A wall-hung grease pump for machine tools needs 8,000 tanks a year, each holding at least 2.3 L of NLGI 000 grease at its full mark, showing the level from the front in oil mist and splashes at 5 to 40 °C, and coming off twice a year for cleaning on a bench. Measured from the centre of the rim, the lid above has M5 screws at x ±92, y ±52 mm that reach up to 9 mm down, a gasket 3.5 mm wide along the rim's outer edge, a rib of 190.6 x 109.6 mm with corners cut back 13 mm that dips 2 mm inside, and a skirt 99.8 mm to each side and 59.3 mm in front. The pump hanging inside displaces about 0.2 L, draws grease in 140 mm down and has an overflow hole whose lower edge is 20.5 mm down; the wall is 66.5 mm behind the centre, and the tank may reach 205 mm below the rim.

The level must show through the wall, so the tank is injection-moulded in clear copolyester, which bears grease better than polycarbonate. Walls and floor are 2.5 mm, with 0.7° of draft.

About 20,200 mm² x 138 mm, less 0.2 L for the pump, gives 2.6 L at the full mark. That mark is 26.5 mm below the rim, 6 mm under the overflow. The low mark is level with the intake.

The corners are notched by 13 mm, so the screws stay outside the gasket. Bosses of 13.5 mm fill the notches. Their 7.5 mm holes take brass inserts, because the screws come out twice a year, and run to 2.5 mm from the boss's foot to avoid a thick lump.

The scale's ticks are 12.6 mm apart, about a quarter litre each. They are sunk 0.7 mm into the front, across the line of draw, so the mould needs a slide there. Four hollow feet hold the floor 3 mm off the bench.

CAD program (FreeCAD, mm):

```python
"""Tank. Its origin is level with the undersides of the feet, 170 mm below the centre of the rim; the front faces -y."""

import FreeCAD as App
import Part
from FreeCAD import Vector
from math import atan2, degrees, radians, sqrt, tan


def corners(x, y):
    return [(-x, -y), (-x, y), (x, y), (x, -y)]


TANK_W, TANK_D, TANK_H, TANK_WALL, TANK_DRAFT = 198, 117, 170, 2.5, 0.7
NOTCH, NOTCH_OUT_R, NOTCH_IN_R = 13, 5, 6
FOOT_D, FOOT_H, FEET = 9, 3, corners(79, 47)
TANK_SCREWS, TANK_BOSS_D, TANK_BOSS_H = corners(92, 52), 13.5, 22
INSERT_HOLE = 7.5
SCALE_X, SCALE_Z, SCALE_STEP, SCALE_TICKS, SCALE_LOW, SCALE_HIGH, TICK_W, TICK_DEPTH = -62, 44, 12.6, 8, 30, 143.5, 1.8, 0.7
TANK_LEAN = tan(radians(TANK_DRAFT))
TANK_FRONT = App.Placement(
    Vector(0, -TANK_D / 2 + TANK_H * TANK_LEAN, 0),
    App.Rotation(Vector(1, 0, 0), 90 + TANK_DRAFT),
)


def tank_outline(inset, z):
    """The tank's outline with notched, rounded corners, as a wire at height z."""
    x, y = TANK_W / 2 - inset, TANK_D / 2 - inset
    i, j = x - NOTCH, y - NOTCH
    in_r = NOTCH_IN_R + min(inset, TANK_WALL)
    out_r = NOTCH_OUT_R - min(inset, TANK_WALL)
    points = [Vector(px, py, z) for px, py in [
        (x, -j), (x, j), (i, j),
        (i, y), (-i, y), (-i, j),
        (-x, j), (-x, -j), (-i, -j),
        (-i, -y), (i, -y), (i, -j),
    ]]
    arcs = []
    for k, p in enumerate(points):
        r = in_r if k % 3 == 2 else out_r  # every third point is the inner corner of a notch
        back = (points[k - 1] - p).normalize() * r
        ahead = (points[(k + 1) % len(points)] - p).normalize() * r
        middle = p + (back + ahead) * (1 - 1 / sqrt(2))
        arcs.append((p + back, middle, p + ahead))
    edges = []
    for k, (start, middle, end) in enumerate(arcs):
        edges.append(Part.Arc(start, middle, end).toShape())
        edges.append(Part.LineSegment(end, arcs[(k + 1) % len(arcs)][0]).toShape())
    return Part.Wire(edges)


def tank_body(inset):
    floor = FOOT_H + inset
    foot = tank_outline(inset + (TANK_H - floor) * TANK_LEAN, floor)
    rim = tank_outline(inset, TANK_H)
    body = Part.makeLoft([foot, rim], True, True)
    bottom = [e for e in body.Edges if e.CenterOfMass.z < floor + 0.01]
    return body.makeFillet(2.8 - inset * 0.7, bottom)


def square(x, y, size, z):
    h = size / 2
    return Part.makePolygon([
        Vector(x - h, y - h, z), Vector(x + h, y - h, z),
        Vector(x + h, y + h, z), Vector(x - h, y + h, z),
        Vector(x - h, y - h, z),
    ])


def make_tank():
    taper = TANK_BOSS_H * tan(radians(1))
    boss_z = TANK_H - TANK_BOSS_H

    bosses = []
    for x, y in TANK_SCREWS:
        boss = Part.makeCone(TANK_BOSS_D / 2 - taper, TANK_BOSS_D / 2, TANK_BOSS_H, Vector(x, y, boss_z))
        # the seam faces the middle of the tank, inside the web
        bosses.append(boss.rotated(Vector(x, y, 0), Vector(0, 0, 1), degrees(atan2(-y, -x))))

    webs = []  # webs that tie the bosses to the corners
    for x, y in corners(TANK_SCREWS[2][0] - 2, TANK_SCREWS[2][1] - 2):
        webs.append(Part.makeLoft([square(x, y, 11 - 2 * taper, boss_z), square(x, y, 11, TANK_H)], True, True))

    tank = tank_body(0).multiFuse(bosses + webs).removeSplitter()
    tank = tank.cut(tank_body(TANK_WALL))

    hole_depth = TANK_BOSS_H - TANK_WALL
    for x, y in TANK_SCREWS:
        tank = tank.cut(Part.makeCylinder(INSERT_HOLE / 2, hole_depth, Vector(x, y, TANK_H - hole_depth)))

    feet = []
    for x, y in FEET:
        foot = Part.makeCone(FOOT_D / 2 - 0.5, FOOT_D / 2, FOOT_H + 1, Vector(x, y, 0))
        feet.append(foot.cut(Part.makeCone(2.4, 2, FOOT_H + 1, Vector(x, y, 0))))
    tank = tank.multiFuse(feet)

    # level scale, a tick for each quarter litre
    def bar(x, z, width, height):
        return Part.makeBox(width, height, TICK_DEPTH + 1, Vector(x, z, -TICK_DEPTH))

    spine = bar(SCALE_X - TICK_W / 2, SCALE_Z - SCALE_STEP / 2, TICK_W, SCALE_TICKS * SCALE_STEP)
    ticks = []
    for k in range(SCALE_TICKS):
        ticks.append(bar(SCALE_X, SCALE_Z + k * SCALE_STEP - TICK_W / 2, 13 if k % 2 else 5, TICK_W))
    for x in (-10.5, 10.5):
        for z in (SCALE_LOW, SCALE_HIGH):
            ticks.append(bar(SCALE_X + x - 2, z - TICK_W / 2, 4, TICK_W))
    scale = spine.multiFuse(ticks).removeSplitter()
    return tank.cut(scale.transformed(TANK_FRONT.toMatrix()))


result = make_tank()
Part.show(result)
```
